A robot's antenna mast, a 25 mm aluminium tube, has to fold sideways by 90 degrees for transport and lock upright for work. From the mast's axis, a fixed plate's face lies 18 mm ahead; in it are a hole for an M8 pivot bolt 28 mm to the right, a quarter-circle slot 8.2 mm wide at 30 mm radius round that pivot, from its right to straight below it, and a 6.1 mm lock hole 34 mm to the left at the same height. A 2 mm friction washer goes between, the lock is a bought index plunger with 20 mm of M12 × 1.5 thread and a 6 mm pin, jolts load the pivot with about 8 N m, and 20 are needed a year.

One block has to hold tube, pivot, end stop and lock in line, so I mill it from 6061 bar and drill it across.

The tube is glued into a 25.1 mm bore. A height of 40 mm gives the glue its length, and a depth of 32 mm leaves 3.4 mm of wall round the bore and puts the front face on the washer.

To the right are the 8.1 mm pivot hole and, 30 mm beyond it, a reamed hole for an 8 mm pin. That pin runs in the plate's slot and stops the fold at both ends.

To the left a tail carries the plunger 62 mm from the pivot, where 8 N m loads its pin with only 130 N. The tail is 18.5 mm thick, so the 20 mm thread, screwed home, ends 0.5 mm short of the plate. The inner corner has a radius of 8.5 mm. The block is tumbled, because it is handled at every fold.

The part in CadQuery (millimetres):

```python
"""Mast foot."""

import cadquery as cq

DOWEL_HOLE = {4: 3.97, 8: 7.97, 16: 15.97}  # reamed for a press fit on ISO 2338 m6
PLUNGER_D = 12
PLUNGER_THREAD = 20
MAST_X = -42
MAST_D = 25
FOLD_AT, FOLD_PIN_R, FOOT_W, FOOT_H, FRICTION_T, FOLD_HOLE = (-14, 1155), 30, 32, 40, 2, 8.1
FOLD_LOCK_R, PLUNGER_GAP = 62, 0.5

FOLD_X, PLUNGER_SEAT = FOLD_AT[0] - MAST_X, FOOT_W / 2 + FRICTION_T - PLUNGER_GAP - PLUNGER_THREAD

tail, heel, toe, side = FOLD_X - FOLD_LOCK_R - 13, -MAST_D / 2 - 3.5, FOLD_X + FOLD_PIN_R + 10, FOOT_W / 2

foot = (
    cq.Workplane("XY")
    .polyline([(toe, side), (tail, side), (tail, PLUNGER_SEAT), (heel, PLUNGER_SEAT), (heel, -side), (toe, -side)])
    .close()
    .extrude(FOOT_H)
    .edges(cq.selectors.NearestToPointSelector((heel, PLUNGER_SEAT, FOOT_H / 2)))
    .fillet(8.5)
    .edges("|Z and (<X or >X or <Y)")
    .fillet(3)
    .faces(">Z")
    .workplane(origin=(0, 0, FOOT_H))
    .hole(MAST_D + 0.1)
    .copyWorkplane(cq.Workplane("XZ", origin=(0, -side, FOOT_H / 2)))
    .pushPoints([(FOLD_X - FOLD_LOCK_R, 0)])
    .hole(PLUNGER_D)
    .pushPoints([(FOLD_X, 0)])
    .hole(FOLD_HOLE)
    .pushPoints([(FOLD_X + FOLD_PIN_R, 0)])
    .hole(DOWEL_HOLE[8])
)

result = foot
```
